Under the floor of a small walking robot hang two batteries, and this part holds both. Datum: robot centre on the floor's underside, z up.

- Floor: flat at z 0, with pilots for 2 x 6 screws at (-2.5, ±18).
- Keep open for connectors and fingertips: 18 x 36 at (10, 0.5) and 26 x 24 at (6, 2), x size first.
- Servo plugs hang in pairs, 5 radially by 7.7 across, at radius 33.3 every 60° from x, down to z -12.
- Main pack: 42.4 in x, 45 in y, 10.8 thick, 50 g, centred at z -15.2. Users take it out by hand, without tools. It can reach 50 °C.
- Logic cell: a soft pouch, 12 x 31.5 x 5, centred at (-15, 3), on 1 mm foam tape. Nothing may press on it.

The robot gets carried about and set down hard. We build 20 a year.

Heat and repeated flexing choose the material. The pack may reach 50 °C, close to where PLA softens, so this is PETG, printed with its plate on the bed and everything else standing up from it.

The plate is 2 mm thick and screws flat to the floor. Its corners are cut back 8 mm, because square ones would run into the servo plugs.

A clip under each end holds the pack. Each is 14 mm wide, tapers from 1.8 to 1.2 mm and has to bend 1 mm over about 18.5 mm. The strain is 1.5 x 1.8 x 1/18.5² = 0.8%, and a finger can push it aside. Once the pack is home the clips are slack.

Side walls guide the pack with 0.3 mm of play and stand on kerbs that stiffen the plate, which the connector opening weakens. Four ledges stop the pack at z -9.8. The pouch's lower face is at z -8, so 1.8 mm stays free between them, even when the robot lands hard.

The model, in FreeCAD:

```python
"""Battery cradle."""

import math
import FreeCAD as App
import Part
from FreeCAD import Vector

CLEAR_D = 2.3
LEAD_IN, LAYER = 0.4, 0.2
PORT_WINDOW_AT, PORT_WINDOW = (10, 0.5), (18, 36)  # both battery ports, and the pack plug's way with its wires
GRIP_WINDOW_AT, GRIP_WINDOW = (6, 2), (26, 24)  # a fingertip on each side of that plug
PACK_L = 45
PACK_W = 42.4
PACK_T = 10.8
PACK_Z = -15.2
CRADLE_T, CRADLE_WALL, CRADLE_H, CRADLE_GAP = 2, 2.6, 14.6, 0.3
SIDE_WALL_L, LEDGE_AT, LEDGE = 16, (15.5, 21), (6, 2.6)
CRADLE_CORNER, KERB_H = 8, 6
CLIP_W, CLIP_T, CLIP_ROOT = 14, (1.8, 1.2), 0.8  # a clip under each end of the pack; a finger pushes one aside to take it out
CLIP_BITE, CLIP_ANGLE, CLIP_RAMP = 1, 55, 2.2
CRADLE_SCREWS = [(-2.5, -18), (-2.5, 18)]


def hanging_box(at, size, height):
    """A box centred on a point, with its top at z = 0."""
    return Part.makeBox(size[0], size[1], height, Vector(at[0] - size[0] / 2, at[1] - size[1] / 2, -height))


def upright_edges(shape):
    return [e for e in shape.Edges if e.BoundBox.ZLength > 0.01]


def port_window():
    window = hanging_box(PORT_WINDOW_AT, PORT_WINDOW, CRADLE_T)
    window = window.fuse(hanging_box(GRIP_WINDOW_AT, GRIP_WINDOW, CRADLE_T)).removeSplitter()
    return window.makeFillet(1, upright_edges(window))


x, y = PACK_W / 2 + CRADLE_GAP, PACK_L / 2 + CRADLE_GAP
ports = port_window()

# its corners are cut back for the servo plugs
plate = hanging_box((0, 0), (2 * (x + CRADLE_WALL), 2 * (y + CRADLE_WALL)), CRADLE_T)
plate = plate.makeChamfer(CRADLE_CORNER, upright_edges(plate))

walls = []  # side walls, on kerbs that stiffen the plate
for side in (-1, 1):
    at = (side * (x + CRADLE_WALL / 2), 0)
    walls.append(hanging_box(at, (CRADLE_WALL, 2 * (y + CRADLE_WALL - CRADLE_CORNER)), KERB_H))
    walls.append(hanging_box(at, (CRADLE_WALL, SIDE_WALL_L), CRADLE_H))
cradle = plate.multiFuse(walls).removeSplitter()
cradle = cradle.makeChamfer(LEAD_IN, [e for e in cradle.Edges
                                      if abs(e.CenterOfMass.z + CRADLE_H) < 0.01 and abs(abs(e.CenterOfMass.x) - x) < 0.01])

# ledges keep the pack off the logic cell
ledges = [hanging_box((i * LEDGE_AT[0], j * LEDGE_AT[1]), LEDGE, -PACK_Z - PACK_T / 2) for i in (-1, 1) for j in (-1, 1)]

# tapered clips, slack once the pack lies on their barbs
seat, crest, fall = PACK_Z - PACK_T / 2, PACK_L / 2 - CLIP_BITE, 1 / math.tan(math.radians(CLIP_ANGLE))
low, root = seat - CLIP_BITE * fall - 2 * LAYER, -CRADLE_T - CLIP_ROOT
profile = [(y - CLIP_ROOT, -CRADLE_T), (y, root), (y, seat + CRADLE_GAP * fall), (crest, low + 2 * LAYER), (crest, low), (y, low - CLIP_RAMP),
           (y + CLIP_T[1], low - CLIP_RAMP), (y + CLIP_T[1], seat), (y + CLIP_T[0], root), (y + CRADLE_WALL, -CRADLE_T)]
outline = Part.makePolygon([Vector(-CLIP_W / 2, py, pz) for py, pz in profile + profile[:1]])
clip = Part.Face(outline).extrude(Vector(CLIP_W, 0, 0))
clips = [clip, clip.mirror(Vector(0, 0, 0), Vector(0, 1, 0))]

cradle = cradle.multiFuse(ledges + clips).removeSplitter()

cradle = cradle.cut(ports)
for sx, sy in CRADLE_SCREWS:
    cradle = cradle.cut(Part.makeCylinder(CLEAR_D / 2, CRADLE_T, Vector(sx, sy, -CRADLE_T)))

result = cradle.removeSplitter()
Part.show(result)
```
